Design the outlet end of a dip nozzle for watery chemicals, which must shut without a drip at up to 4 bar. It is welded below a 38 x 1.5 mm hygienic tube, which can be cut to suit; a plug on a central 10 mm rod is pulled up into it with 415 N. Measured from the outlet's lower face, the plug's cone is 34 mm across there and narrows by 1 mm in diameter per millimetre of height, and its O-ring touches at about 3 mm. With the plug lowered, 8 m³/h flows through. The nozzle must drain empty, and forty are needed a year.

A drip-free outlet needs its seal at the last edge, and a sealing cone that stays true after welding. The seat is a ring turned from hollow bar in stainless 316, 38 mm across like the tube and 20 mm long.

Its cone copies the plug's: 34 mm at the lower face, narrowing to 28 mm at a height of 6 mm. The O-ring's line at 3 mm lies well inside it. With no step between cone and outlet, the jet has nothing to break on.

Above comes a straight 28 mm bore. Less the 10 mm rod, it leaves 537 mm², so 8 m³/h passes at 4.1 m/s. The top 6 mm open as a funnel to the tube's 35 mm bore. Liquid runs down it instead of standing on a ledge, and its thin upper edge matches the tube's wall for the weld. That weld is 14 mm from the cone, which keeps the heat away.

CAD program (CadQuery, mm):

```python
"""Nozzle seat. The funnel drains the tube, and keeps the weld's heat from the cone."""

import cadquery as cq

PIPE_WALL = 1.5
NOZZLE_D = 38
SEAT_L = 20
SEAT_BORE = 28
SEAT_MOUTH = 34
CONE_SLOPE = 2


def turned(outline):
    """A body of revolution about z from its half section (r, z)."""
    return cq.Workplane("XZ").polyline(outline).close().revolve(360, (0, 0), (0, 1))


def cone_r(z):
    """The radius of the valve's cone at a height above the seat's mouth."""
    return SEAT_MOUTH / 2 - z / CONE_SLOPE


THROAT_Z, SEAT_FUNNEL = CONE_SLOPE * (SEAT_MOUTH - SEAT_BORE) / 2, 6

r, bore = NOZZLE_D / 2, SEAT_BORE / 2

result = turned([
    (cone_r(0), 0),
    (r - 0.5, 0),
    (r, 0.5),
    (r, SEAT_L),
    (r - PIPE_WALL, SEAT_L),
    (bore, SEAT_L - SEAT_FUNNEL),
    (bore, THROAT_Z),
])
```
